Background: a camera aircraft lands on the belly of its thin plastic pod. Under the tray that carries the battery, a plywood keel 3 mm thick stands along the centre line. One cross-piece is needed here to hold keel and belly in shape.

Heights are above the pod's base line, widths from its centre line:

- The shell's inner half-width is 20, 33, 42 and 48 mm at heights of 6, 15, 25 and 36 mm.
- Reinforcing tape covers the shell's inside to 13 mm each side of the centre line and must not be touched.
- The keel reaches from 3 mm up to the tray. It is slotted from the top down to 19 mm.
- The tray's underside is at 36 mm. It is 3 mm thick, with slots of 8.2 × 3.2 mm centred 37 mm each side.
- A hard landing pushes up with 100 N at this station.
- Every gram counts.

Keel and tray are plywood joined by slots, so this piece follows suit: 3 mm plywood, laser-cut, which gives the curved edge without any tool.

Its sides follow the shell and are glued to it. The bottom is cut straight at about 6 mm height, which bridges the tape without touching it. A slit 3.2 mm wide runs up from below to 19 mm and halves into the keel's slot, so each piece holds the other upright. Above the slit, 17 mm of wood remains.

Two tabs 8 mm wide enter the tray and stop 0.5 mm below its top, so nothing catches the battery.

To save weight, a slot of 24 × 13 mm is taken out on each side. That leaves 6.4 mm above and 7 to 10 mm below it. With 50 N going each way, the shear there is at most 50 / (13.8 × 3) = 1.2 MPa.

CAD program (CadQuery, mm):

```python
"""Rear former."""

import functools
import math
import cadquery as cq

GLUE = 0.1  # bond line
POD_ROWS = [
    (-296, 52, 29, 133, 81, 2, 2),
    (-260, 53, 28, 134, 81, 2, 2),
    (-225, 55, 13, 136, 84, 2.3, 2.2),
    (-170, 58, 4, 138, 92, 3, 2.3),
    (-90, 61, 1, 140, 102, 3.4, 2.3),
    (0, 64, 2, 143, 112, 3.9, 2.3),
    (120, 65, 4, 143, 115, 3.9, 2.3),
    (240, 60, 6, 142, 112, 3.8, 2.3),
    (330, 52, 7, 139, 108, 3.4, 2.3),
    (400, 44, 8, 134, 106, 3, 2.3),
    (440, 39, 19, 133, 108, 2.4, 2.2),
    (470, 35, 45, 153, 120, 2.1, 2),
    (495, 33, 73, 175, 140, 2, 2),
    (520, 33, 104, 182, 150, 2, 2),
    (545, 32, 119, 183, 152, 2, 2),
    (570, 29, 124, 182, 153, 2, 2),
]
POD_WALL = 1
POD_GLUE = 0.15
POD_DRAFT = 3
POD_INSIDE = -POD_WALL - POD_GLUE
SEAM_BAND = 0.3
REAR_FRAME_Y = 252
FORMER_Y = (-140, -50)
KEEL_WEB = 3
KEEL_DEPTH = 16
TAB_PLAY = 0.2
TRAY_Z = 36
TRAY = 3


def sin(degrees):
    return math.sin(math.radians(degrees))


def cos(degrees):
    return math.cos(math.radians(degrees))


def tan(degrees):
    return math.tan(math.radians(degrees))


def steps(first, last, count):
    return [first + (last - first) * k / count for k in range(count + 1)]


@functools.cache
def pod_row(y):
    """The row at any station, on curves that pass through the given rows and never overshoot them."""
    rates = [[(v - u) / (b[0] - a[0]) for u, v in zip(a, b)] for a, b in zip(POD_ROWS, POD_ROWS[1:])]
    slopes = [rates[0], *([2 * p * q / (p + q) if p * q > 0 else 0 for p, q in zip(a, b)] for a, b in zip(rates, rates[1:])), rates[-1]]
    k = min(max(sum(row[0] <= y for row in POD_ROWS) - 1, 0), len(rates) - 1)
    h = POD_ROWS[k + 1][0] - POD_ROWS[k][0]
    t = (y - POD_ROWS[k][0]) / h
    return [(1 + 2 * t) * (1 - t) ** 2 * a + t * (1 - t) ** 2 * h * p + t * t * (3 - 2 * t) * b + t * t * (t - 1) * h * q
            for a, b, p, q in zip(POD_ROWS[k], POD_ROWS[k + 1], slopes[k], slopes[k + 1])]


def pod_point(y, angle, offset=0):
    """A point of the pod at an angle round it (-90 the keel, 0 the port side, 90 the spine), or so far outside it."""
    if offset:
        normal = (pod_point(y + 1, angle) - pod_point(y - 1, angle)).cross(pod_point(y, angle + 0.1) - pod_point(y, angle - 0.1)).normalized()
        return pod_point(y, angle) + cq.Vector(normal.x, 0, normal.z) * (offset / (1 - normal.y**2))
    _, half, keel, spine, widest, above, below = pod_row(y)
    height, power = (spine - widest, above) if sin(angle) > 0 else (widest - keel, below)
    radius = (abs(cos(angle) / half) ** power + abs(sin(angle) / height) ** power) ** (-1 / power)
    lean = tan(POD_DRAFT) * min(power - 2, 1) * abs(radius * cos(angle)) / height
    return cq.Vector(radius * cos(angle), y, widest + radius * sin(angle) * (1 - lean))


def frame_outline(y, offset=POD_INSIDE):
    """The pod's inner section, laid flat."""
    points = [pod_point(y, angle, offset) for angle in steps(-90, 270, 48)[:-1]]
    return cq.Workplane("XY").spline(
        [(p.x, p.z) for p in points], periodic=True, parameters=steps(0, 1, 48), makeWire=True
    )


def fitted_frame(y, thickness):
    """A frame that fits the pod with both its faces."""
    return (
        frame_outline(y).extrude(thickness / 2, both=True)
        .intersect(frame_outline(y + thickness).extrude(thickness / 2, both=True))
    )


def keel_z(y, offset=POD_INSIDE - SEAM_BAND - GLUE):
    """The height of a keel's lower edge, on the glass tape."""
    return pod_point(y, -89, offset).z


FORMER_TAB = (37, 8)


def lap_z(y):
    """The height at which a keel and a frame that crosses it are halved into each other."""
    return round(keel_z(y) + (KEEL_DEPTH if y > REAR_FRAME_Y else TRAY_Z - keel_z(y)) / 2)


def astride_keel(y, top):
    """A frame that stands across a keel, clear of the glass tape."""
    bottom = keel_z(y) + 3.5
    band = (
        cq.Workplane("XY")
        .moveTo(0, (bottom + top) / 2)
        .rect(200, top - bottom)
        .extrude(KEEL_WEB, both=True)
    )
    return fitted_frame(y - KEEL_WEB / 2, KEEL_WEB).intersect(band)


y = FORMER_Y[1]

tabs = (
    cq.Workplane("XY")
    .pushPoints([(hand * FORMER_TAB[0], TRAY_Z + 1) for hand in (1, -1)])
    .rect(FORMER_TAB[1], TRAY)
    .extrude(KEEL_WEB / 2, both=True)
)
slots = (
    cq.Workplane("XY")
    .pushPoints([(hand * 19, TRAY_Z - 13) for hand in (1, -1)])
    .slot2D(24, 13)
    .extrude(KEEL_WEB, both=True)
)
mortise = (
    cq.Workplane("XY")
    .moveTo(0, lap_z(y) / 2)
    .rect(KEEL_WEB + TAB_PLAY, lap_z(y) + TAB_PLAY)
    .extrude(KEEL_WEB, both=True)
)

result = astride_keel(y, TRAY_Z - GLUE).union(tabs).cut(slots).cut(mortise)
```
